Two strong tension springs inside a welded stand need something to pull on. Design the cross member that holds their lower ends.

Take mid-width and the floor as datum. The stand's side walls are 310 apart, and the member is welded between them. Where it meets them they are only 60 high, with a window above. The springs stand upright at 124 to each side of the middle and pull up with 1,500 N each. Each ends in an open hook of 8 mm wire, 28 wide inside and 22 high from its lowest point to its tip. The hook must bear at a height of 65.6. A fitter pushes it in horizontally, then lets it rise.

Leads cross above from height 90 up. An earth lead is also to be screwed on near the middle with an M4 screw. The air is dry but dusty. Volume: 60 a year.

Both springs pull in one plane, so a plate on edge is enough: 8 mm S235, laser-cut, 310 long, from 20 to 77 above the floor. That stays 13 below the leads. The walls hold each end from 20 to 60 only, so the welds are 40 long. Two fillets of throat 3 take the 1,500 N there with about 6 MPa in shear.

Each spring gets an upright eye, 12 wide for the 8 mm wire. It is 29.6 high, so the 22 mm hook passes through flat with over 7 to spare. The eye's top edge lies at 65.6.

Above it remains a bridge of 11.4 x 8. As a simple beam over the 12 mm eye it sees 1,500 x 12 / 4 = 4.5 N m, or 26 MPa. The bridge is also lower than the hook's tip, which rises 13.4 above the bearing edge, so the hook closes over it.

The whole beam bends with 1,500 N x 31 mm = 46.5 N m, about 14 MPa through an eye. The program leaves the eyes' edges sharp; they are broken by 0.5 after cutting, to spare the wire. An M4 thread near the middle takes the earth lead and stays free of paint.

CAD program (FreeCAD, mm):

```python
"""Spring beam. The chain springs hook into its two eyes.
Drawn lying flat: x runs from mid-width, y up from the floor, z through the thickness"""

import FreeCAD as App
import Part
from FreeCAD import Vector

STAND_W = 320
FRAME_T = 5
SIDE_X = STAND_W / 2
INNER_X = SIDE_X - FRAME_T
BEAM_EARTH_AT = (5, 64)
BEAM_T, BEAM_H, BEAM_EYE_Z = 8, 77, 65.6
CHAIN_X = 124
DOWN = Vector(0, 0, -1)


def rectangle(x0, x1, y0, y1, radius=0):
    block = Part.makeBox(x1 - x0, y1 - y0, BEAM_T, Vector(x0, y0, 0))
    if radius:
        upright = [e for e in block.Edges if e.BoundBox.ZLength > BEAM_T / 2]
        block = block.makeFillet(radius, upright)
    return block


beam = rectangle(-INNER_X, INNER_X, 20, BEAM_H)
for x in (-CHAIN_X, CHAIN_X):
    beam = beam.cut(rectangle(x - 6, x + 6, 36, BEAM_EYE_Z, 3))
tap = Part.makeCylinder(4 / 2, BEAM_T, Vector(*BEAM_EARTH_AT, BEAM_T), DOWN)
beam = beam.cut(tap)

result = beam
Part.show(result)
```
